This piston drives the locking cam of a small tool changer, both ways, on air at 4 to 7 bar. Measure from its front face.

- Cylinder: 24 H8, sealed by a 21 x 1.5 O-ring.
- Cam stem: 9.46 mm across, entering the front by 1 mm. It runs in its own guide and keeps the piston central.
- The stem is held by an M3 x 8 low-head screw from the rear, head 5.5 mm across and 2 mm high. A 3.5 x 1 O-ring must stop air leaking along the screw.
- Stops: 13 mm apart, for a travel of 7.5 mm. The front stop is a flat ring. The rear one is the floor of a well 13 mm across; outside that well only 12.1 mm is free.
- Release pull on the screw: 267 N at 7 bar.
- The air is dry and the grease sparse.

The two stops and the travel fix the length at 13 - 7.5 = 5.5 mm. Only 12.1 mm is free outside the well, so the full diameter can be 4.6 mm long at most. I make it 4 mm, and an 11 mm hub of 1.5 mm enters the well.

The stem does the guiding, so the piston is 23.8 mm across and stays clear of the cylinder. Only the O-ring touches. Its groove leaves 1.25 mm from floor to cylinder, a 17 % squeeze on the 1.5 mm cord.

The hub gives the screw head a recess 2.2 mm deep, so the head never meets the stop. A 5.6 mm seat under the stem holds the small O-ring. Between the two is a web of 1.5 mm, which takes the release pull at 267 / (π x 5.5 x 1.5) = 10 MPa.

Stresses this low allow aluminium 6061-T6, which turns quickly. Hard anodising protects it with little grease. The stem's pilot is bored to 9.52 mm to leave room for that layer.

The part in FreeCAD (millimetres):

```python
"""Piston. z = 0 is its front face."""

import FreeCAD as App
import Part
from FreeCAD import Vector

EDGE = 0.2  # edge break
LEAD = 0.3  # lead-in of seats and spigots
BOLT_HOLE_D = 3.4
CYLINDER_D = 24
PISTON_RING = (21, 1.5)
SCREW_RING = (3.5, 1)
GROOVE = {1: (0.8, 1.3), 1.5: (1.25, 2)}
BOSS_BORE = 9.5
PISTON_D, PISTON_L = CYLINDER_D - 0.2, 4  # the stem guides it, and only its O-ring touches the cylinder
HUB_D, HUB_L = 11, 1.5
STEM_PILOT_D, STEM_PILOT_L = BOSS_BORE + 0.02, 1  # with room for the anodising
SCREW_RING_D, SCREW_RING_L = 5.6, GROOVE[SCREW_RING[1]][0]  # seat of the O-ring that shuts the screw's hole
HEAD_ROOM_D, HEAD_ROOM_L = 6, 2.2


def turned(points):
    """A round piece about z, from the (radius, height) corners of half its section."""
    corners = [Vector(r, 0, z) for r, z in points]
    section = Part.Face(Part.makePolygon(corners + corners[:1]))
    return section.revolve(Vector(0, 0, 0), Vector(0, 0, 1), 360)


def groove(ring, d, z):
    """The groove of an O-ring about height z, for a sealing face of diameter d."""
    depth, width = GROOVE[ring[1]]
    floor, mouth = d / 2 - depth, d / 2 + EDGE
    return turned([(floor, z - width / 2), (mouth, z - width / 2), (mouth, z + width / 2), (floor, z + width / 2)])


back = -PISTON_L - HUB_L
piston = turned([
    (0, 0),
    (PISTON_D / 2 - LEAD, 0),
    (PISTON_D / 2, -LEAD),
    (PISTON_D / 2, -PISTON_L + LEAD),
    (PISTON_D / 2 - LEAD, -PISTON_L),
    (HUB_D / 2, -PISTON_L),
    (HUB_D / 2, back + LEAD),
    (HUB_D / 2 - LEAD, back),
    (0, back),
])
piston = piston.cut(groove(PISTON_RING, CYLINDER_D, -PISTON_L / 2))
hole = turned([
    (0, 0),
    (STEM_PILOT_D / 2 + LEAD, 0),
    (STEM_PILOT_D / 2, -LEAD),
    (STEM_PILOT_D / 2, -STEM_PILOT_L),
    (SCREW_RING_D / 2, -STEM_PILOT_L),
    (SCREW_RING_D / 2, -STEM_PILOT_L - SCREW_RING_L),
    (BOLT_HOLE_D / 2, -STEM_PILOT_L - SCREW_RING_L),
    (BOLT_HOLE_D / 2, back),
    (0, back),
])
piston = piston.cut(hole)
piston = piston.cut(Part.makeCylinder(HEAD_ROOM_D / 2, HEAD_ROOM_L, Vector(0, 0, back)))

result = piston
Part.show(result)
```
